On a rental microscope stage each motor stands outside the housing, and its cable leaves sideways where hands and cases knock it. This part covers the cable from the motor to the housing. Measure from the housing's edge outward along the motor's axis. A block with a flat side, 42 mm high, runs from 0 to 20 mm and has two M2.5 threads, 5 deep, at 9 mm, 6.8 either side of the axis. The motor follows from 20 to 54 mm and stands 0.15 mm proud of that side. At 48.5 mm a 5 mm cable outlet sticks out 5 mm from the motor; the cable itself is 3 mm thick, leaves the outlet's side toward the housing and must enter the housing at 0. Lab air, 400 a year.

The cable must run inside something that takes knocks, so I make a solid bar of 6061-T6 with a groove in its inner face. Milling suits it: the outside first, then the side toward the motor.

The bar runs the whole length of the motor, to 54 mm, and stops 0.3 mm short of the housing. It is 21 mm high and 8 thick. The groove is 7 mm wide and 6.3 deep. The outlet reaches 5.15 mm from the block's face, so it clears by more than a millimetre and 1.7 mm of metal stays over it. The groove's rounded end lies round the outlet, and its other end opens into the housing.

Only the block carries the bar. Along the motor its face is cut back 0.5 mm, which leaves 0.35 mm to the motor's side. Two M2.5 screws sit above and below the groove with their heads sunk in 4 mm counterbores.

CAD program (OpenSCAD, mm):

```openscad
// Lead guard. The bar beside a motor: the leads run inside it. Built on its inner face, Z outward. X = 0 is the housing's edge, and the motor lies toward -X.

$fn = 96;
eps = 0.01;

CLEAR = 2.9;  // M2.5
HEAD_BORE = 4.8;
RELIEF = 0.5;  // how far the inner face is cut back along the motor
MOTOR_L = 34;
LEAD_EXIT_X = -48.5;
BLOCK_L = 20;
GUARD_T = 8;
GUARD_H = 21;
GUARD_GAP = 0.3;
GUARD_SINK = 4;
GUARD_SCREWS = [for (s = [-1, 1]) [-9, s * 6.8]];
GUARD_WAY_W = 7;
GUARD_WAY_DEPTH = 6.3;

// A rectangle, by its sides.
module span(x0, x1, y0, y1) {
    translate([x0, y0]) square([x1 - x0, y1 - y0]);
}

// A screw's hole through the guard, its head sunk from the outer face.
module counterbored() {
    translate([0, 0, -eps])
        cylinder(d = CLEAR, h = GUARD_T + 2 * eps);
    translate([0, 0, GUARD_T - GUARD_SINK])
        cylinder(d = HEAD_BORE, h = GUARD_SINK + eps);
}

module guard() {
    difference() {
        linear_extrude(GUARD_T)
            span(-BLOCK_L - MOTOR_L, -GUARD_GAP, -GUARD_H / 2, GUARD_H / 2);

        // stands clear of the motor
        translate([0, 0, -eps])
            linear_extrude(RELIEF + eps)
                span(-BLOCK_L - MOTOR_L - eps, 1 - BLOCK_L,
                     -GUARD_H / 2 - eps, GUARD_H / 2 + eps);

        translate([0, 0, -eps])
            linear_extrude(GUARD_WAY_DEPTH + eps)
                hull()
                    for (x = [0, LEAD_EXIT_X])
                        translate([x, 0]) circle(d = GUARD_WAY_W);

        for (p = GUARD_SCREWS)
            translate(p) counterbored();
    }
}

guard();
```
